- Gear wheel that passes the motor's drive to the input sleeve of the base reducer in a welding robot.
- Datum: the sleeve's upper end face, heights upward. The sleeve is 72 mm outside and 43 mm in the bore; its wall may be tapped.
- A fixed 40 mm tube stands on the axis, and the wheel turns round it.
- Mating pinion: 22 teeth, module 1.5, 20°, axis 72 mm away, teeth from −3 to +14 mm.
- Room: from −6 to +16 mm, 62 mm in radius.
- Torque 13 N m steady and 38 N m at peak, both ways, at up to 920 rpm, in grease.
- 400 a year.

The centres fix the teeth: 2 × 72 / 1.5 = 96, less 22, leaves 74, with a tip diameter of 114 mm. The wheel is 14 mm thick, from −2 to +12, so the pinion overlaps it on both sides.

At peak the teeth push with 38 / 0.0555 = 680 N. On 14 mm of face that is about 650 MPa of flank pressure, which calls for hard flanks, so the wheel is turned, hobbed and case-hardened in 16MnCr5. Each tooth gap is 0.1 mm wide of nominal, for backlash.

A recess 72 mm across and 2 mm deep centres the wheel on the sleeve, and is ground after hardening. Six M5 screws on a 56 mm circle clamp it. At 6 kN each and a friction of 0.12 they hold 6 × 6,000 × 0.12 × 0.028 = 120 N m. Their heads are sunk below the top face. The 43 mm bore clears the fixed tube by 1.5 mm all round.

CAD program (build123d, mm):

```python
"""J1 centre wheel. z = 0 is its lower face, 2 mm under the sleeve's upper end face; J1_WHEEL_FOOT is that lower face's height above the robot's floor."""

import math
from typing import NamedTuple
from build123d import *

GROUND = Location()
DRAFT = 1.5
CLEARANCE = {3: 3.4, 4: 4.5, 5: 5.5, 6: 6.6, 8: 9, 10: 11, 12: 13.5}
COUNTERBORE = {3: 6.5, 4: 8, 5: 10, 6: 11, 8: 15, 10: 18}


class Screws(NamedTuple):
    """A set of screws: their heads bear on the plane `at`, and their threads begin `grip` under it."""
    name: str
    at: Location
    spots: list
    d: int
    length: int
    grip: float
    standard: str = "ISO4762"

    def places(self, piece=GROUND, below=0):
        return [piece.inverse() * self.at * Pos(x, y, -below) for x, y in self.spots]


def polar(r, angle):
    return r * math.cos(math.radians(angle)), r * math.sin(math.radians(angle))


def circle_of(pcd, count, start=0):
    return [polar(pcd / 2, start + 360 * k / count) for k in range(count)]


J1_MODULE = 1.5
J1_WHEEL_TEETH = 74
J1_BACKLASH = 0.1
J1_WHEEL_FOOT, J1_WHEEL_T, J1_WHEEL_BORE, J1_SLEEVE_D = 112, 14, 43, 72
J1_WHEEL_SCREWS = Screws("J1 wheel screw", Pos(Z=J1_WHEEL_FOOT + 8), circle_of(56, 6), 5, 12, 6)


def boss(r, z0, z1, at=GROUND, draft=DRAFT):
    """A round boss from z0 to z1 that narrows by its draft."""
    plane = Plane((0, 0, z0), z_dir=(0, 0, 1 if z1 > z0 else -1))
    tip = r - abs(z1 - z0) * math.tan(math.radians(draft))
    return at * (Solid.make_cone(r, tip, abs(z1 - z0), plane) if draft else Solid.make_cylinder(r, abs(z1 - z0), plane))


def rod(d, z0, z1, at=GROUND):
    return boss(d / 2, z0, z1, at, 0)


def turned(profile, at=GROUND):
    """A solid of revolution about z from its half section (r, z)."""
    return at * Solid.revolve(Face(Wire.make_polygon([(r, 0, z) for r, z in profile])), 360, Axis.Z)


def drill(piece, *sets, sink=0):
    """Clearance holes for these screws, counterbored `sink` above their heads' faces."""
    for s in sets:
        add([rod(CLEARANCE[s.d], -s.grip - 0.5, 0.5, at) for at in s.places(piece)], mode=Mode.SUBTRACT)
        if sink:
            add([rod(COUNTERBORE[s.d], 0, sink, at) for at in s.places(piece)], mode=Mode.SUBTRACT)


def chamfered(profile, size=0.5):
    """A half section with its outside corners broken; the section runs anticlockwise."""
    out = []
    for before, point, after in zip(profile[-1:] + profile[:-1], profile, profile[1:] + profile[:1]):
        a, b = Vector(point) - Vector(before), Vector(after) - Vector(point)
        if a.cross(b).Z > 0.99 * a.length * b.length and point[0] > 0 and min(a.length, b.length) > 2.4 * size:
            out += [tuple(Vector(point) + way)[:2] for way in (-a.normalized() * size, b.normalized() * size)]
        else:
            out.append(point)
    return out


def tip_r(module, teeth, shift=0):
    return module * (teeth / 2 + 1 + shift)


J1_WHEEL_R = tip_r(J1_MODULE, J1_WHEEL_TEETH)
J1_WHEEL = chamfered([(J1_WHEEL_BORE / 2, 2), (J1_SLEEVE_D / 2, 2), (J1_SLEEVE_D / 2, 0), (J1_WHEEL_R, 0), (J1_WHEEL_R, J1_WHEEL_T), (J1_WHEEL_BORE / 2, J1_WHEEL_T)])


def involute_gaps(module, teeth, shift, backlash):
    """The points of one tooth gap of a 20 degree gear, about x, from the root to beyond the tips."""
    pitch, pressure = module * teeth / 2, math.radians(20)
    base, root, tip = pitch * math.cos(pressure), pitch - module * (1.25 - shift), pitch + module * (1.15 + shift)
    half = (math.pi * module / 2 - 2 * shift * module * math.tan(pressure) + backlash) / (2 * pitch) - (math.tan(pressure) - pressure)
    first, last = (math.tan(math.acos(base / r)) for r in (max(base, root + 0.2 * module), tip))
    flank = [(base * math.hypot(1, roll), half + roll - math.atan(roll)) for roll in (first + (last - first) * k / 4 for k in range(5))]
    return [(r * math.cos(a), r * math.sin(a)) for r, a in [(root, 0.85 * flank[0][1]), *flank]]


def gap_face(points):
    upper, lower = [Vector(x, y) for x, y in points], [Vector(x, -y) for x, y in points]
    lines = [(lower[0], upper[0]), (upper[0], upper[1]), (lower[1], lower[0])]
    arcs = [upper[1:4], upper[3:], (upper[5], Vector(upper[5].length, 0), lower[5]), lower[3:], lower[1:4]]
    return Face(Wire([*(Edge.make_line(*line) for line in lines), *(Edge.make_three_point_arc(*arc) for arc in arcs)]))


def cut_teeth(module, teeth, z0, z1, shift=0.0, backlash=J1_BACKLASH):
    """Hobs the part being built, with a tooth on x."""
    gap = Solid.extrude(Pos(Z=z0) * gap_face(involute_gaps(module, teeth, shift, backlash)), (0, 0, z1 - z0))
    add([Rot(Z=360 * (k + 0.5) / teeth) * gap for k in range(teeth)], mode=Mode.SUBTRACT)


J1_WHEEL_AT = Pos(Z=J1_WHEEL_FOOT)

with BuildPart() as wheel:
    add(turned(J1_WHEEL))
    drill(J1_WHEEL_AT, J1_WHEEL_SCREWS, sink=J1_WHEEL_T)
    cut_teeth(J1_MODULE, J1_WHEEL_TEETH, 0, J1_WHEEL_T)

result = wheel.part
```
